Above a robot's elbow, a small deck panel and the plastic cover need a support that stands on the arm. Datum: elbow axis, z = 0 on the arm's seat, x along the arm, y to the left.

- Motor stand beside it: outer face y = 39.5, M4 threads at x 48 and 76, z = 25. The arm's seat is open to y = 42, from x 32 to 127.
- Panel and cover rest at z = 186. M3 screws from above: panel (-24.5, 12), (24, 19); cover (-11, 29), (61, 22). A mirrored bracket on the arm's right takes as many.
- Keep clear under the panel: 32 mm hexagon nut at (0, 0), 14 mm hexagon at (42, 16), 9.5 mm button at (-25, 0).
- A hex key must reach a screw at (43.1, 34.5) from above.
- A motor's leads run forward inside the support, near (36, 25), and are tied to it.
- Load: 15 N sideways at the top.
- 300 a year.

The screws on top lie up to 65 mm behind the foot, so the web leans back as it rises. One piece of 2 mm DC01, laser-cut, bent once and zinc-plated, does the job without tooling.

The web lies flat on the stand and takes two M4 screws. A window lightens it, and two 4 mm holes above that take a cable tie for the leads. Beside the window's lower edge, at z = 50, 32 mm of sheet remains. Alone, it would carry 15 N x 136 mm at 96 MPa, and the panel ties its top to the mirrored bracket as well.

The top flange turns inward and is cut out round the three fittings: 1.5 mm clear of the large nut's corners, 1.4 mm of the small one's. Its four 4.2 mm holes take press-in M3 nuts, because 2 mm of sheet is too thin for a good thread. They are drilled after bending. So is the 5 mm hole that lets the key through: its edge lies 1 mm from the bend, which would pull it out of shape.

The part in FreeCAD (millimetres):

```python
"""Left bracket. Stands on the arm, screwed to a motor stand, and carries the deck panel and the cover; x and y are the outer arm's."""

import math
import FreeCAD as App
import Part
from FreeCAD import Vector

OUTER_L = 200
CLEAR = {3: 3.4, 4: 4.5, 5: 5.5, 6: 6.6, 8: 9}
CLINCH_D = 4.2  # hole of an M3 press-in nut or standoff
OUTER_T = 21
NOSE_SEAT = 15
COVER_WALL = 3
DECK_Z = 183
DECK_FIXINGS = [(x, side * y) for x, y in ((-24.5, 12), (24, 19)) for side in (1, -1)]
DECK_SCREWS = [(x, side * y) for x, y in ((-11, 29), (61, 22)) for side in (1, -1)]  # cover to brackets
FIRST_BELT, FIRST_TEETH = (3, 294, 9), (20, 60)
SECOND_BELT, SECOND_TEETH = (3, 240, 15), (18, 60)
STAND_T = 10
STAND_Y = 34.5
MOTOR_PLATE_SCREW_X = 14
BRACKET_T, BRACKET_BEND, BRACKET_FOOT, BRACKET_TOP = 2, 1.5, (40, 84), (-4, 68)
BRACKET_SCREWS = [(48, 25), (76, 25)]  # into the motor stand
BRACKET_FLANGE = [(BRACKET_TOP[1], 16), (54, 16), (54, 25.5), (31, 25.5), (31, 14), (17, 14), (17, 20), (-19, 20), (-19, 7), (-30, 7), (-30, 24), (-17, 35), (BRACKET_TOP[0], 35)]
BRACKET_WINDOW = [(54, 50), (70, 50), (70, 125), (56, 158), (16, 158)]
BRACKET_TIES, TIE_HOLE_D, KEY_HOLE_D = [(34, 168), (44, 168)], 4, 5


def pitch_r(belt, teeth):
    return belt[0] * teeth / (2 * math.pi)


def centres(belt, teeth):
    """The centre distance that a belt gives its two pulleys."""
    small, large = (pitch_r(belt, n) for n in teeth)
    free = belt[1] - math.pi * (small + large)
    return round((free + math.sqrt(free**2 - 8 * (large - small) ** 2)) / 4, 2)


IDLER_X = OUTER_L - centres(SECOND_BELT, SECOND_TEETH)
ROLL_X = IDLER_X - centres(FIRST_BELT, FIRST_TEETH)
DECK_UNDER = DECK_Z - COVER_WALL
BRACKET_Y = STAND_Y + STAND_T / 2 + BRACKET_T
BRACKET_H = OUTER_T + DECK_UNDER - NOSE_SEAT
bend = BRACKET_BEND + BRACKET_T
BRACKET_WEB = [(BRACKET_FOOT[0], 0), (BRACKET_FOOT[1], 0), (BRACKET_FOOT[1], 130), (BRACKET_TOP[1], BRACKET_H - 16), (BRACKET_TOP[1], BRACKET_H - bend), (BRACKET_TOP[0], BRACKET_H - bend),
               (BRACKET_TOP[0], BRACKET_H - 30), (BRACKET_FOOT[0], 40)]
KEY_HOLE = (ROLL_X - MOTOR_PLATE_SCREW_X, STAND_Y)


def upright(profile):
    """Plate of (x, z) points in the web."""
    points = [Vector(x, BRACKET_Y - BRACKET_T, z) for x, z in profile]
    return Part.Face(Part.makePolygon(points + points[:1])).extrude(Vector(0, BRACKET_T, 0))


def level(profile):
    """Plate of (x, y) points in the flange."""
    points = [Vector(x, y, BRACKET_H - BRACKET_T) for x, y in profile]
    return Part.Face(Part.makePolygon(points + points[:1])).extrude(Vector(0, 0, BRACKET_T))


def web_holes(points, d):
    return [Part.makeCylinder(d / 2, BRACKET_T, Vector(x, BRACKET_Y - BRACKET_T, z), Vector(0, 1, 0)) for x, z in points]


def flange_holes(points, d):
    return [Part.makeCylinder(d / 2, BRACKET_T, Vector(x, y, BRACKET_H - BRACKET_T)) for x, y in points]


def corner(r, angle):
    """Point at the radius and angle about the bend's axis."""
    a = math.radians(angle)
    return Vector(BRACKET_TOP[0], BRACKET_Y - bend + r * math.cos(a), BRACKET_H - bend + r * math.sin(a))


web = upright(BRACKET_WEB)
flange = level(BRACKET_FLANGE + [(BRACKET_TOP[0], BRACKET_Y - bend), (BRACKET_TOP[1], BRACKET_Y - bend)])
section = Part.Wire([
    Part.Arc(corner(bend, 0), corner(bend, 45), corner(bend, 90)).toShape(),
    Part.LineSegment(corner(bend, 90), corner(BRACKET_BEND, 90)).toShape(),
    Part.Arc(corner(BRACKET_BEND, 90), corner(BRACKET_BEND, 45), corner(BRACKET_BEND, 0)).toShape(),
    Part.LineSegment(corner(BRACKET_BEND, 0), corner(bend, 0)).toShape(),
])
fold = Part.Face(section).extrude(Vector(BRACKET_TOP[1] - BRACKET_TOP[0], 0, 0))
bracket = web.multiFuse([fold, flange]).removeSplitter()

holes = [upright(BRACKET_WINDOW)]
holes += web_holes(BRACKET_TIES, TIE_HOLE_D)
holes += web_holes(BRACKET_SCREWS, CLEAR[4])
holes += flange_holes([p for p in DECK_SCREWS + DECK_FIXINGS if p[1] > 0], CLINCH_D)
holes += flange_holes([KEY_HOLE], KEY_HOLE_D)  # lets a hex key reach the roll motor's plate

result = bracket.cut(holes)
Part.show(result)
```
